Where a hydraulic hose and two sensor leads cross the hinge of a plate flipper, they run in a free loop between two clamps. We need the clamp body; there are four clamps on each machine, 40 machines a year.

Each sits on a steel bracket, 100 mm long and 25 mm wide, from which two M6 screws stand up at 34 and 88 mm from the root. The hose, 14 mm across, passes at 70 mm; the leads, 6 mm each, lie side by side about 53 mm. All three run square to the bracket's length. They must not slip or turn as the loop flexes on every turn of the machine, nor be cut or crushed.

Hose and leads already have their fittings on, so they can't be threaded through. Washers are 18 mm across, and the nuts get 3 N m. Expect oil and grit.

Since the hose can't be threaded through, the clamp is split along the middle of hose and leads. Both halves are then alike: one drawing, two for each clamp, 320 a year. They are milled from 19 mm acetal plate, which withstands oil and is gentler to a hose than steel, and the screw holes are drilled on edge. A laser's cut would taper over this depth by tenths of a millimetre, as much as the squeeze; a 5 mm cutter gets into the slot's ends, which have a radius of 2.8 mm.

A half is 74 mm long and 15 mm high, with 8 mm left behind the hose. The shut bore is 13.6 mm and the leads' slot 5.6 mm, so each is squeezed by 0.4 mm: enough to grip, with the faces meeting before anything is crushed. The slot is 13 mm long and takes both leads side by side.

Where bore and slot end, their edges are rounded to a radius of 1 mm on both faces: on sharp edges hose and leads would chafe as the loop flexes. 17 mm of the thickness still grips.

The 6.4 mm screw holes locate the halves closely. The 19 mm thickness carries the whole washer, and 3 N m, about 2.5 kN, presses the acetal with only 11 MPa.

The model, in CadQuery:

```python
"""Loop clamp. One of two like halves that meet at y = 0 and squeeze a hose and two leads; x is measured from the bracket's root."""

import cadquery as cq

T19 = 19.05
HOSE_D = 14
LEAD_D = 6
BOW_LEADS, BOW_HOSE, BOW_SCREWS = 53, 70, (34, 88)  # from the bracket's root
BOW_CLAMP = (74, 15)
BOW_SQUEEZE = 0.4
BOW_HOLE = 6.4  # ISO 273 fine, so that the screws locate the halves
BOW_MOUTH = 1  # radius of the edges where hose and leads come out, so that they don't chafe

length, height = BOW_CLAMP
clamp = (
    cq.Workplane("XY")
    .moveTo(sum(BOW_SCREWS) / 2, height / 2)
    .rect(length, height)
    .extrude(T19)
    .edges("|Z")
    .fillet(2)
)
bore = cq.Workplane("XY").moveTo(BOW_HOSE, 0).circle((HOSE_D - BOW_SQUEEZE) / 2).extrude(T19)
slot = cq.Workplane("XY").moveTo(BOW_LEADS, 0).slot2D(2 * LEAD_D + 1, LEAD_D - BOW_SQUEEZE).extrude(T19)
clamp = clamp.cut(bore).cut(slot)

# the mouths of bore and slot, on both faces
mouths = cq.selectors.BoxSelector((BOW_SCREWS[0], 1, -1), (BOW_SCREWS[1], height - 1, T19 + 1))
clamp = clamp.faces("<Z or >Z").edges(mouths).fillet(BOW_MOUTH)

screws = (
    cq.Workplane("XZ", origin=(0, 0, T19 / 2))
    .pushPoints([(x, 0) for x in BOW_SCREWS])
    .circle(BOW_HOLE / 2)
    .extrude(-height)
)

result = clamp.cut(screws)
```
